Backbone of the vertical axis of a bench stage. The cross axis and our single-axis modules can use the same section. Lengths run from its top end, heights from its back, widths from its centreline.

- Two 15 mm rails at ±37.5, from 91 to 391, 26 high, with M4 every 60 mm from 128.
- Bearing seats, 90 wide, on faces 26.5 high, from 60 to 85 and 407 to 422; M5 at ±37.5, 5 mm pins at ±31. Between the rails' lines they reach down to 9 high: 44 wide from 18 high up, narrowing evenly to 21 at the bottom.
- Between the rails a 40 mm wide nut and slider run down to 11 high, narrowing evenly from 20 high to 18 wide at the bottom. Over the rails the guide blocks and slider reach ±55 from 30.5 high; from 54 high the slider is 118 wide.
- End plates: M4 at ±38, 6.5 high, and ±53, 17 high; top pins ±48, 22 high.
- Behind: a 120 wide adapter, pinned at 246 and 406. Its M6 screws, at ±24, enter 10 x 5 steel bars.
- M3 sensor nuts along both sides.
- Load: 1,440 N lengthwise, or 720 N sideways or square to the back, 78 mm ahead of the back, with the slider's middle anywhere from 151 to 331.
- 200 a year, indoors.

Nearly everything here runs lengthwise: rails, channel, bars and sensor nuts. An extrusion in 6063-T6 gives all of it in one section, and other modules share the die. The piece is sawn and milled to 423 mm, 1 mm beyond the lower bearing seat.

The section is 120 mm wide, like the adapter. A 45 mm channel with an 8 mm floor lets the nut and slider pass. Two decks, 27 mm high, carry the rails. They are hollow below 18.5 mm, which saves metal and still leaves 7.5 mm for the rail threads.

Rail seats are milled 1 mm deep and 15.2 mm wide, so each rail is pressed against one flank. The lands for the bearing seats are cut in the same set-up and share that datum.

T-slots in the back hold the steel bars, because the 3 mm lips are too thin for M6 threads. The adapter's pins enter the floor.

The part in CadQuery (millimetres):

```python
"""Z body.

X runs across it from its centreline, Y up from its back and Z down its length.
Z starts 12 mm above its top end, so the piece lies from Z 12 to 435.
"""

import cadquery as cq

SIDES = (-1, 1)
PITCH = {4: 0.7}
CLEARANCE = {6: 6.6}
DOWEL_D = 5
DOWEL_DEPTH = 6.5
DOWEL_PRESS, DOWEL_SLIP = DOWEL_D - 0.02, DOWEL_D + 0.03  # each pin stays in one piece, and the other lifts off
LEAD_IN = 0.5
FLUTE_W, FLUTE_DEPTH, FLUTE_PITCH = 1.0, 0.4, 1.5  # the fine lines that run along the profiles
PLATE_T = 12
FIXED_SEAT_T = 25
SUPPORT_SEAT_T = 15
SUPPORT_DOWEL_Z = 10.5  # from the lower bearing seat's upper face: 8 mm of the seat is left above the pin, to push on it if the nut runs into the seat
RAIL_W = 15
RAIL_PITCH = 60
SEAT_ROOM = 0.2  # a rail is pressed against its seat's -X flank, the datum; all the room lies at the other flank
RECESS_W, RECESS_DEPTH, LAND_DEPTH, RECESS_OVERRUN, CORNER_R = RAIL_W + SEAT_ROOM, 1, 0.5, 5, 4.5
SLOT_MOUTH, SLOT_LIP, SLOT_W, SLOT_DEPTH = 3.2, 1.6, 6, 4.2
BASE_T = 15
CARRIAGE_TOP = 73
SEAT_SCREW_PITCH = 12.5
W = 120
LIP = 52
Z_L = 447
FLOOR, DECK, CHANNEL = 8, 27, 22.5
BACK_SLOT_X, BACK_SLOT_LIP, BACK_SLOT_W, BACK_SLOT_DEPTH = 24, 3, 10.5, 9.5  # for the nut bars
SLOT_Y = 25
FLUTES_AT, FLUTES = 39.5, 5
BEVEL_W, BEVEL_H = 3, 9  # along the back corners
FIXED_AT, SUPPORT_AT = 72, 419
LAND_X, LAND_W, SEAT_DOWEL_X, PLATE_DOWEL = 34, 26, 31, (48, 22)
RAIL_X, RAIL_AT, RAIL_L, RAIL_FIRST, RAIL_SCREWS = 37.5, 103, 300, 37, 5
PORTS = ((38, 6.5), (53, 17))
CHAMBER_TOP = 18.5
FOOT_T = 12
ADAPTER_DOWEL_Z = (-80, 80)
Z_TOP = 498
RAIL_SEAT = DECK - RECESS_DEPTH
LAND = DECK - LAND_DEPTH
Z_BODY_L = Z_L - 2 * PLATE_T
Y_HEIGHT = BASE_T + CARRIAGE_TOP + FOOT_T + W / 2
ADAPTER_AT = Z_TOP - Y_HEIGHT


def flipped(outline):
    return [(-x, y) for x, y in reversed(outline)]


def whole(half):
    """A symmetric outline from its right half."""
    return half + flipped(half)


def side_flutes(x, *heights):
    return [p for y in heights for p in ((x, y - FLUTE_W / 2), (x - FLUTE_DEPTH, y), (x, y + FLUTE_W / 2))]


def t_slot(mouth, lip, width, depth):
    """(along the face, into the metal)"""
    half = [(mouth / 2, 0), (mouth / 2, lip), (width / 2, lip), (width / 2, depth)]
    return [(-a, b) for a, b in half] + half[::-1]


def sensor_slot(x, y):
    return [(x - into, y + along) for along, into in t_slot(SLOT_MOUTH, SLOT_LIP, SLOT_W, SLOT_DEPTH)]


BACK_CORNER = [(W / 2 - BEVEL_W, 0), (W / 2, BEVEL_H)]
BODY = whole([
    *[(BACK_SLOT_X + along, into) for along, into in t_slot(CLEARANCE[6], BACK_SLOT_LIP, BACK_SLOT_W, BACK_SLOT_DEPTH)],
    *BACK_CORNER, *sensor_slot(W / 2, SLOT_Y), *side_flutes(W / 2, *[FLUTES_AT + k * FLUTE_PITCH for k in range(FLUTES)]), (W / 2, LIP - 1), (W / 2 - 1, LIP),
    (56, LIP), (56, 30), (54.5, 30), (51.5, DECK), (CHANNEL + CORNER_R, DECK), (CHANNEL, DECK - CORNER_R), (CHANNEL, 17), (11, FLOOR)])
CHAMBER = [(22, 12.5), (43, 12.5), (43, 4), (54, 4), (56, 7), (56, 12), (48, 12), (48, 15), (44, CHAMBER_TOP), (28, CHAMBER_TOP)]


def pairs(x, *places):
    """Points on both sides of the centreline: (place, across)."""
    return [(place, side * x) for side in SIDES for place in places]


FIXED_BOLTS = [FIXED_SEAT_T / 2 + side * SEAT_SCREW_PITCH / 2 for side in SIDES]
RAIL_HOLES = [RAIL_FIRST + k * RAIL_PITCH for k in range(RAIL_SCREWS)]
PORT_POINTS = [p for x, y in PORTS for p in pairs(x, y)]

# depth, middles across the body, width, start and length of the piece that sits there
RECESSES = {
    "rail seat": (RECESS_DEPTH, (SEAT_ROOM / 2 - RAIL_X, SEAT_ROOM / 2 + RAIL_X), RECESS_W, RAIL_AT, RAIL_L),
    "fixed seat land": (LAND_DEPTH, (-LAND_X, LAND_X), LAND_W, FIXED_AT, FIXED_SEAT_T),
    "support seat land": (LAND_DEPTH, (-LAND_X, LAND_X), LAND_W, SUPPORT_AT, SUPPORT_SEAT_T)}

part = (
    cq.Workplane("XY", origin=(0, 0, PLATE_T))
    .polyline(BODY).close()
    .polyline(CHAMBER).close()
    .polyline(flipped(CHAMBER)).close()
    .extrude(Z_BODY_L)
)

for depth, places, width, start, length in RECESSES.values():
    recess = (
        cq.Workplane("XZ", origin=(0, DECK, start + length / 2))
        .pushPoints([(x, 0) for x in places])
        .rect(width, length + 2 * RECESS_OVERRUN)
        .extrude(depth)
        .edges("|Y").fillet(CORNER_R)
    )
    part = part.cut(recess)

rail_seat = cq.Workplane("ZX", origin=(0, RAIL_SEAT, 0))
land = cq.Workplane("ZX", origin=(0, LAND, 0))
floor = cq.Workplane("ZX", origin=(0, FLOOR, 0))
motor_end = cq.Workplane("YX", origin=(0, 0, PLATE_T))
far_end = cq.Workplane("XY", origin=(0, 0, PLATE_T + Z_BODY_L))

# rail threads
part = (
    part.copyWorkplane(rail_seat)
    .pushPoints(pairs(RAIL_X, *[RAIL_AT + z for z in RAIL_HOLES]))
    .hole(4, RAIL_SEAT - CHAMBER_TOP)
)

# seat threads
part = (
    part.copyWorkplane(land)
    .pushPoints(pairs(RAIL_X, *[FIXED_AT + z for z in FIXED_BOLTS], SUPPORT_AT + SUPPORT_SEAT_T / 2))
    .hole(5, LAND - CHAMBER_TOP)
)

# seat dowel holes
part = (
    part.copyWorkplane(land)
    .pushPoints(pairs(SEAT_DOWEL_X, FIXED_AT + FIXED_SEAT_T / 2, SUPPORT_AT + SUPPORT_DOWEL_Z))
    .cskHole(DOWEL_SLIP, DOWEL_SLIP + 2 * LEAD_IN, 90, LAND - CHAMBER_TOP)
)

# end threads: a tap needs drilled room below it
part = (
    part.copyWorkplane(motor_end)
    .pushPoints(PORT_POINTS)
    .cboreHole(4 - PITCH[4], 4, 10, 10 + 2 * PITCH[4])
    .copyWorkplane(far_end)
    .pushPoints([(x, y) for y, x in PORT_POINTS])
    .cboreHole(4 - PITCH[4], 4, 10, 10 + 2 * PITCH[4])
)

# The motor end is the top. The holes for the top plate's pins are reamed in a jig that sits in the rail seats.
part = (
    part.copyWorkplane(motor_end)
    .pushPoints(pairs(*PLATE_DOWEL))
    .cskHole(DOWEL_PRESS, DOWEL_PRESS + 2 * LEAD_IN, 90, DOWEL_DEPTH + 1)
)

# adapter dowel holes, with lead-ins at the back for dowels that enter from there
part = (
    part.copyWorkplane(floor)
    .pushPoints([(ADAPTER_AT + z, 0) for z in ADAPTER_DOWEL_Z])
    .cskHole(DOWEL_SLIP, DOWEL_SLIP + 2 * LEAD_IN, 90, FLOOR)
    .faces("<Y").edges("%CIRCLE").chamfer(LEAD_IN)
)

result = part
```
